Spring mechanism, drive shaft and interrupters of our SF6 switch are built on the bench as one module. Design the frame that joins them.

Measure from the shaft's axis, at the rear face of the mechanism's plate:
- Mechanism plate: two M10 bolts, 49 mm left and 68 mm right, 35 mm below.
- Shaft's rear bush: 22 mm H7 press seat on the axis, 614 mm back and 7 mm long. A 4 mm thick ring, welded on behind the frame, makes up its length.
- Interrupter base: flat face 71 mm right; four M8 bolts 27 mm below, at 196.5, 222.5, 421.5 and 447.5 mm back.
- Tank's floor bars: tops 52 mm below, M8 threads 42 mm left, at 209.5 and 434.5 mm back. Brackets on the base's bolts hold the right side. Allow 0.5 to 2 mm of shims and 1 mm of sideways adjustment.

Below the axis, keep a 47 mm radius free for the parts on the shaft, from 12 to 610 mm back; in front of that, 23 mm is enough. Stopping the contacts puts up to 400 N m / 0.087 m = 4.6 kN sideways on the shaft, about 2.4 kN of it at the rear bush. Dry gas, -40 to 50 °C; 800 a year.

All the mounting faces lie round one long channel, so the frame is a single blank of 3 mm S235, laser-cut, folded and zinc-plated. No special tool is needed at 800 a year.

The floor's top is 48 mm below the axis, 1 mm outside the radius kept for the turning parts. Side flanges 40 mm high stiffen it, and the right one takes the interrupter base.

At the rear a 130 mm wide upright holds the bush. It stands square to the shaft, so the side force acts in its plane: 2,400 x 48 / (3 x 130² / 6) = 14 MPa at its foot. A laser can't hold the H7 of the bush's seat, so the hole is cut at 21.5 mm, and reamed to 22 H7 together with the ring after welding and plating.

In front, a 27 mm lip bolts to the mechanism. Its right-hand bolt lies only 3 mm from the line of the right flange, so this flange is cut away for the first 65 mm and the lip runs on past the bolt.

The two floor holes are 10 mm for M8, which gives the 1 mm of adjustment.

CAD program (build123d, mm):

```python
"""Frame. A channel with a lip in front for the mechanism, and an upright behind for the drive shaft's bush.

x runs to the right, y backward, and z up from the floor's underside. The shaft's axis meets the rear face of the
mechanism's plate at (-54, 136, 51). Heights named U count from the tank's axis, 77 above the shaft's.
"""

from math import atan2, cos, degrees, radians, sin
from build123d import *

TANK_H = 290
WALL = 4
ROOF_U = TANK_H / 2
PHASE_PITCH, FIRST_PHASE = 225, 233
PHASE_Y = [FIRST_PHASE + k * PHASE_PITCH for k in range(3)]
RIB_T = 12
RIB_Y = (155, *[y + PHASE_PITCH / 2 for y in PHASE_Y[:2]])
BEARER_U = -ROOF_U + WALL + RIB_T
FRAME_SCREW_X = -96
DRIVE_X = -54
DRIVE_DROP = 77
BASE_X = (-3, 17)
LEG_BOLT_U = -104
LEG_BOLT_PITCH = 26
LEG_BOLT_Y = [a * PHASE_PITCH / 2 + b * LEG_BOLT_PITCH / 2 for a in (-1, 1) for b in (-1, 1)]
FRAME_T, FRAME_LEFT_X, FRAME_END_Y, FRAME_SIDE_U, FRAME_FRONT_U = 3, -124, 750, -88, -101
FRAME_BOLTS = [(-103, -112), (14, -112)]
FRAME_LIP_X, FRAME_NOTCH_L = 25, 65  # the lip runs 5 past the right flange, which is cut away in front to leave room for the lip's bolt
SHIM_T = 1
FRAME_U, FRAME_RIGHT_X = BEARER_U + SHIM_T, BASE_X[1] + FRAME_T
SIDE_T = 5
REAR_SIDE_Y = 131
JOURNAL_BUSH_D = 22


def polar(length, angle, origin=(0, 0)):
    return origin[0] + length * cos(radians(angle)), origin[1] + length * sin(radians(angle))


ALONG_X, ALONG_Y = (0, 90, 0), (-90, 0, 0)


def outline(corners, plane=Plane.XY):
    """A closed outline through corners (a, b) or (a, b, radius)."""
    with BuildSketch(plane) as sketch:
        with BuildLine():
            Polyline(*[c[:2] for c in corners], close=True)
        make_face()
        for a, b, radius in (c for c in corners if len(c) == 3):
            fillet(sketch.vertices().sort_by_distance((a, b, 0))[0], radius)
    return sketch.sketch


def strip(points, thickness, radius, plane=Plane.XY):
    """The section of a sheet whose middle runs through points (a, b), bent to an inner radius; (a, b, radius) has its own."""
    ways = [degrees(atan2(b[1] - a[1], b[0] - a[0])) for a, b in zip(points, points[1:])]
    sides = {1: [], -1: []}
    for point, before, after in zip(points, [ways[0], *ways], [*ways, ways[-1]]):
        bend, inner = (after - before + 180) % 360 - 180, point[2] if len(point) == 3 else radius
        for side, corners in sides.items():
            corner = polar(side * thickness / 2 / cos(radians(bend / 2)), before + bend / 2 + 90, point)
            corners.append((*corner, inner + thickness * (side * bend < 0)) if bend else corner)
    return outline(sides[1] + sides[-1][::-1], plane)


t, front, right = FRAME_T, REAR_SIDE_Y + SIDE_T, FRAME_RIGHT_X
side, lip, shaft, edge = FRAME_SIDE_U - FRAME_U, FRAME_FRONT_U - FRAME_U, -DRIVE_DROP - FRAME_U, right - 2 * t - 1
with BuildPart() as frame:
    extrude(strip([(FRAME_LEFT_X + t / 2, side), (FRAME_LEFT_X + t / 2, t / 2), (right - t / 2, t / 2), (right - t / 2, side)], t, t, Plane.XZ.offset(-FRAME_END_Y + t + 1)), FRAME_END_Y - front - 3 * t - 2)
    extrude(strip([(front + t / 2, lip), (front + t / 2, t / 2), (FRAME_END_Y + t / 2, t / 2), (FRAME_END_Y + t / 2, shaft + 22)], t, t, Plane.YZ.offset(FRAME_LEFT_X + 2 * t + 1)), right - FRAME_LEFT_X - 4 * t - 2)
    fillet(frame.edges().filter_by(Axis.Y).group_by(Axis.Z)[-1], 30)
    with Locations((edge, front)):
        Box(3 * t, FRAME_NOTCH_L, side, align=Align.MIN, mode=Mode.SUBTRACT)
    extrude(strip([(front + t / 2, lip), (front + t / 2, t / 2), (front + lip, t / 2)], t, t, Plane.YZ.offset(edge)), FRAME_LIP_X - edge)
    with Locations(*[(FRAME_SCREW_X, y) for y in RIB_Y[1:]]):
        Hole(10 / 2)
    with Locations(*[(x, front, u - FRAME_U) for x, u in FRAME_BOLTS]):
        Cylinder(11 / 2, 3 * t, rotation=ALONG_Y, mode=Mode.SUBTRACT)
    with Locations(*[(right, PHASE_Y[1] + y, LEG_BOLT_U - FRAME_U) for y in LEG_BOLT_Y]):
        Cylinder(9 / 2, 3 * t, rotation=ALONG_X, mode=Mode.SUBTRACT)
    with Locations((DRIVE_X, FRAME_END_Y, shaft)):
        Cylinder(JOURNAL_BUSH_D / 2, 3 * t, rotation=ALONG_Y, mode=Mode.SUBTRACT)

result = frame.part
```
